- Job: joins two lengths of hollow floor rail end to end, so that a wheeled cart rolls across. Crews make and undo the joint at every hire.
- Datum: the joint plane; plus runs into the next rail.
- Both rails have a channel 10.4 wide and 20.4 high, behind a 3 mm side wall.
- The next rail has a 5.5 mm hole in that wall at +12, at mid-height of the channel.
- The first rail has a slot there, 6 wide. A screw's centre can move in it from -104 to -176.
- In the next rail a screw head of 10.5 mm diameter blocks the channel, centred at +35.
- For transport the part stays in the first rail and must vanish inside it.
- Load: 250 N from a wheel, up to 60 mm from the nearest foot.
- Indoors, with damp floors and dirt.
- 600 a year.

The joint is opened at every hire, so the threads decide the material. Two M5 threads through 10 mm of steel outlast the same threads in aluminium. Bright flat bar of 10 × 20 mm fits the channel with 0.4 mm of play as it comes, so it only needs sawing, bevelling, tapping and zinc plating.

The threads sit at -105 and +12. The screws pull the bar flat against the side wall, which lines up the rails sideways. The bar ends at +28, because the screw head begins at 35 - 5.25 = 29.75. With the rear screw slackened, the bar slides back 71 mm, and its tip lies 43 mm inside the rail.

A nose tapered at 30 degrees takes 2.5 mm off each side, so the bar finds the next channel unseen.

Bending is at most 250 N × 60 mm = 15 N·m. Through a screw hole that gives 15,000 / 656 = 23 MPa.

The model, in CadQuery:

```python
"""Rail joiner. Its tapered nose finds the next rail's channel."""

import math
import cadquery as cq

JOINER_W = 10
JOINER_H = 20
JOINER_SPAN, JOINER_SCREWS = (-122, 28), (-105, 12)  # from the joint
JOINER_NOSE, NOSE_ANGLE = 2.5, 30

JOINER_NOSE_L = JOINER_NOSE / math.tan(math.radians(NOSE_ANGLE))
JOINER_HOLES = [(0, z) for z in JOINER_SCREWS]

joiner = (
    cq.Workplane("XY", origin=(0, 0, JOINER_SPAN[0]))
    .rect(JOINER_W, JOINER_H)
    .extrude(JOINER_SPAN[1] - JOINER_NOSE_L - JOINER_SPAN[0])
    .faces(">Z")
    .workplane()
    .rect(JOINER_W, JOINER_H)
    .extrude(JOINER_NOSE_L, taper=NOSE_ANGLE)
    .copyWorkplane(cq.Workplane("YZ", origin=(JOINER_W / 2, 0, 0)))
    .pushPoints(JOINER_HOLES)
    .hole(5)
)

result = joiner
```
